- Covers a row of surge absorbers on a mains board and keeps their heat and soot off nearby wiring. Datum: centre of the row, on the board's top; mm.
- The row: six packs along x, 88.6 long, 21.9 wide and about 22 high in all.
- Each pack holds a thermal fuse that opens at 115 °C. Trapped warmth helps it to open early.
- Two M3 board screws can also hold this part: at (-52.5, 8) and (52.5, -8), heads 5.6 wide.
- Room: lamp housings stand at y = -14; the case's lid is 32 above the board.
- Goes on from above, after the wiring next to it.
- Must insulate and not feed a flame.
- 20,000 a year.

A box open at the bottom does the job, dropped over the row. Flame-retardant polycarbonate insulates and keeps its shape at the fuses' 115 °C. Sheet metal would bring ground close to live parts.

The box is 96 x 27 mm and 27 mm high, with 1.5 mm walls. At the rim that leaves about 1 mm beside the packs and 2 mm at the ends, close enough to hold warmth near the fuses. Its front wall lies at -13.5 mm, just behind the lamp housings, and its top stays 5 mm under the lid.

Two flat ears reach out to the given screws, one at each end and on opposite sides of the centre line. Their 3.4 mm holes take the M3 screws that already hold the board, so no fasteners are added.

It is injection-moulded in a simple two-part tool: 1 degree of draft inside and out, rounded top edges and no undercuts.

The model, in CadQuery:

```python
"""Varistor shield."""

from math import copysign
import cadquery as cq

SHIELD = (96, 27, 27)
SHIELD_WALL = 1.5
SHIELD_SCREWS = [(-52.5, 8), (52.5, -8)]

length, width, height = SHIELD
shield = (
    cq.Workplane("XY")
    .placeSketch(cq.Sketch().rect(length, width).vertices().fillet(2.5))
    .extrude(height, taper=1)
    .faces(">Z")
    .edges()
    .fillet(1.8)
)
ears = (
    cq.Workplane("XY")
    .pushPoints([(x - copysign(4, x), y) for x, y in SHIELD_SCREWS])
    .slot2D(16, 8)
    .extrude(SHIELD_WALL)
)
cavity = (
    cq.Workplane("XY")
    .placeSketch(
        cq.Sketch()
        .rect(length - 2 * SHIELD_WALL, width - 2 * SHIELD_WALL)
        .vertices()
        .fillet(1)
    )
    .extrude(height - SHIELD_WALL, taper=1)
    .faces(">Z")
    .edges()
    .fillet(0.4)
)
holes = (
    cq.Workplane("XY")
    .pushPoints(SHIELD_SCREWS)
    .circle(1.7)
    .extrude(SHIELD_WALL)
)

result = shield.union(ears).cut(cavity).cut(holes)
```
